An ultrasonic sensor has to sit squarely behind a curved steel skirt. The sensor is a board of 46 x 48 mm, 1.6 mm thick, with two capsules, 16 mm across and 10 mm high, at 26 mm centres side by side. The board has 3.4 mm holes 19 mm above and below its middle.

The skirt's inner face has a radius of 498.5 mm, curving across the width only. It has two 13 mm openings at the capsules' centres, and two M3 welded studs, 20 mm long, at the board's holes. Each stud has a flange at its root, 4.5 mm across and 1 mm high. The lock nuts are 4 mm high.

Design the piece between skirt and board. The capsules must not touch the steel. Dry indoor air, light loads. 600 a year.

Between a flat board and a curved wall goes a spacer with one flat and one curved face. That form, at 600 a year, suits PA12 printed from powder: it needs no mould and takes the curve as drawn.

The block has the board's outline, 46 x 48 mm. It is 11 mm thick at the middle, so the 10 mm capsules end at least 0.5 mm short of the curved skirt. Its front follows the 498.5 mm radius and falls back 0.5 mm at the sides, so it lies against the steel without rocking.

Two 16.6 mm holes guide the capsules with 0.3 mm all round. The stud holes are 3.4 mm, with recesses of 5.5 x 1.5 mm in the front for the studs' flanges. Block, 1.6 mm board and nut take 16.6 mm of the 20 mm stud, so two nuts clamp everything.

The model, in CadQuery:

```python
"""Sonar holder."""

import cadquery as cq

CLEAR = {3: 3.4, 4: 4.5, 5: 5.5, 6: 6.6, 8: 9}  # clearance holes, ISO 273 medium
END_R = 500
SKIRT_T = 1.5
SONAR_PITCH = 26
SONAR_HOLDER = (46, 48, 11)
SONAR_CAPSULE = 16
SONAR_STUDS = 38
STUD_RELIEF = (5.5, 1.5)


def skirt_block(size, studs):
    """A block whose face fits the inside of the curved skirt, held by two weld studs."""
    radius = END_R - SKIRT_T
    skirt = cq.Workplane("XZ").center(0, -radius).circle(radius).extrude(size[1], both=True)
    return (
        cq.Workplane("XY")
        .rect(*size[:2])
        .extrude(-size[2])
        .edges("|Z")
        .fillet(4)
        .intersect(skirt)
        .pushPoints([(0, -studs / 2), (0, studs / 2)])
        .cboreHole(CLEAR[3], STUD_RELIEF[0], STUD_RELIEF[1])
    )


holder = (
    skirt_block(SONAR_HOLDER, SONAR_STUDS)
    .pushPoints([(-SONAR_PITCH / 2, 0), (SONAR_PITCH / 2, 0)])
    .hole(SONAR_CAPSULE + 2 * 0.3)
)

result = holder
```
